A rail cart's control box slides out forward for service. While the cart works, one of these at each side locks it to the frame. Widths are measured from the box's centre line, heights from the screws' common line.

- The box's face ends at 320 and has an M6 thread at 306.
- A post of the frame stands from 360 to 400, flush with that face, with an M6 thread at 380 in its 6 mm wall.
- The cart's front plate stands proud of both. Its lower edge is 21 above the screws' line.
- Someone may pull on the locked box with 400 N, and braking adds 100 N. One side must hold it all.
- With only the post's screw out, the box must come free.
- 120 a year, in view on the cart's front.

The part is a strap across the 40 gap between box and post: 104 x 40 x 10, from 296 to 400. Its upper edge stays 1 below the front plate, and its outer end is flush with the post.

It has two 6.6 holes, 74 apart. Once the post's screw is out, the strap stays on the box and travels with it, so it can't be lost.

If one strap takes all 500 N, the worst section is at the post's hole: 500 x 74 / ((40 - 6.6) x 10² / 6) = 66 MPa. S235 allows far more, and the thickness keeps the strap from being bent by knocks.

It is laser-cut, drilled and painted. The corners are rounded by 4.

CAD program (CadQuery, mm):

```python
"""Keeper."""

import cadquery as cq

OPENING_W = 720
CLEAR = {3: 3.4, 4: 4.5, 5: 5.5, 6: 6.6, 8: 9, 10: 11, 12: 14}  # clearance holes
POST = 40
POST_X = (OPENING_W + POST) / 2
RUNNER_H = 40
KEEPER_T, KEEPER_IN, KEEPER_SCREW_X = 10, 296, 306

KEEPER_HOLES = [(KEEPER_SCREW_X, 0), (POST_X, 0)]

out = POST_X + POST / 2

result = (
    cq.Workplane("XY")
    .center((out + KEEPER_IN) / 2, 0)
    .rect(out - KEEPER_IN, RUNNER_H)
    .extrude(KEEPER_T)
    .edges("|Z")
    .fillet(4)
    .cut(
        cq.Workplane("XY")
        .pushPoints(KEEPER_HOLES)
        .circle(CLEAR[6] / 2)
        .extrude(KEEPER_T)
    )
)
```
